The tractor's warning beacon clamps on a 20 mm pole with a small set screw. Our pole is a painted steel tube, 20 outside and 14 inside, and paint won't survive the screw or fit the socket reliably. Please design an end piece for the tube that gives the beacon a clean seat.

Measured from the tube's end, the socket's mouth is at 48 and its floor at 94; its bore is 20.3. The beacon's lead, 5 mm thick, comes up inside the tube and must pass through. A knock of 200 N can hit the beacon up to 245 mm above the tube's end. The air is damp and the piece stays visible. Fifty a year.

A seat of exactly 20 mm, free of paint, is easiest to turn, so this is a spigot turned from S235 bar and zinc plated against the damp.

Its upper part is 20 in diameter and 94 long, which fills the socket to its floor and continues the tube's line below it. A stem of 13.8 reaches 30 into the 14 mm tube bore and is bonded there. The shoulder between them sits on the tube's end and sets the height.

An 8 mm bore, drilled from both ends, passes the 5 mm lead. It leaves a 2.9 mm wall in the stem, the weakest section. The knock puts 200 N × 245 mm = 49 N m there. Over 229 mm³ that is 214 MPa, only just below the steel's 235, so the first one needs a load test.

The model, in CadQuery:

```python
"""Beacon spigot."""

import cadquery as cq

STALK_D = 20
STALK_WALL = 3
SPIGOT, SPIGOT_BORE = (-30, [(STALK_D - 2 * STALK_WALL - 0.2, 0), (STALK_D, 94)]), 8  # a bright, turned seat for the beacon's socket; its stem is bonded into the stalk
LEAD_IN = 0.5

start, [(stem_d, shoulder), (seat_d, end)] = SPIGOT

stem = (
    cq.Workplane("XY", origin=(0, 0, start))
    .circle(stem_d / 2)
    .extrude(shoulder - start)
    .faces("<Z")
    .chamfer(LEAD_IN)
)

seat = (
    cq.Workplane("XY", origin=(0, 0, shoulder))
    .circle(seat_d / 2)
    .extrude(end - shoulder)
    .faces("<Z or >Z")
    .chamfer(LEAD_IN)
)

spigot = (
    seat.union(stem)
    .faces(">Z")
    .workplane(origin=(0, 0, end))
    .hole(SPIGOT_BORE)
    .edges(cq.selectors.RadiusNthSelector(0))
    .chamfer(LEAD_IN)
)

result = spigot
```
